The stainless stem of a hand-worked vacuum valve, 15.92 mm in diameter, slides 30 mm through the cap of its bellows, and needs a guide there that takes the linkage's side force, estimated at 0.29 kN and acting 67 mm inward of the cap's outer face when the gate seals. Measured inward from that face, the cap has a 19 mm bore 12 mm long, followed by the bellows with a clear bore of 20 mm; a disc on the stem comes as near as 26 mm, and a nut lands on the face itself, so nothing may stand proud of it. The guide works in air inside the bellows but without grease, at up to 120 °C during baking, in 40 valves a year.

The side force acts far outside the guide and tries to tilt the stem, so length matters most. I make the bush 20 mm long. If it alone holds the stem, its inner end bears about 0.29 x 67 / 20 = 1.0 kN; a bush no longer than the cap's 12 mm would bear 1.6. It is pressed in flush with the outer face, so the extra 8 mm reach into the bellows, and the stem's disc still stops 6 mm short.

Phosphor bronze runs dry on the stainless stem. Outside, 19.03 mm gives a press fit of 0.03 mm in the cap and leaves nearly 0.5 mm to the bellows all round. The bore is 16 mm; pressing closes it a little, and about 0.05 mm of play remains.

Outside and bore are turned in one chucking, so that they are concentric. All edges have 0.5 mm chamfers, to enter the cap and not to scrape the stem.

CAD program (CadQuery, mm):

```python
"""Stem bush."""

import cadquery as cq

EDGE = 0.5
PRESS = 0.03
STEM_D = 16
BUSH_D = 19
BUSH_L = 20

result = (
    cq.Workplane("XY")
    .circle((BUSH_D + PRESS) / 2)
    .circle(STEM_D / 2)
    .extrude(BUSH_L)
    .edges("%CIRCLE")
    .chamfer(EDGE)
)
```
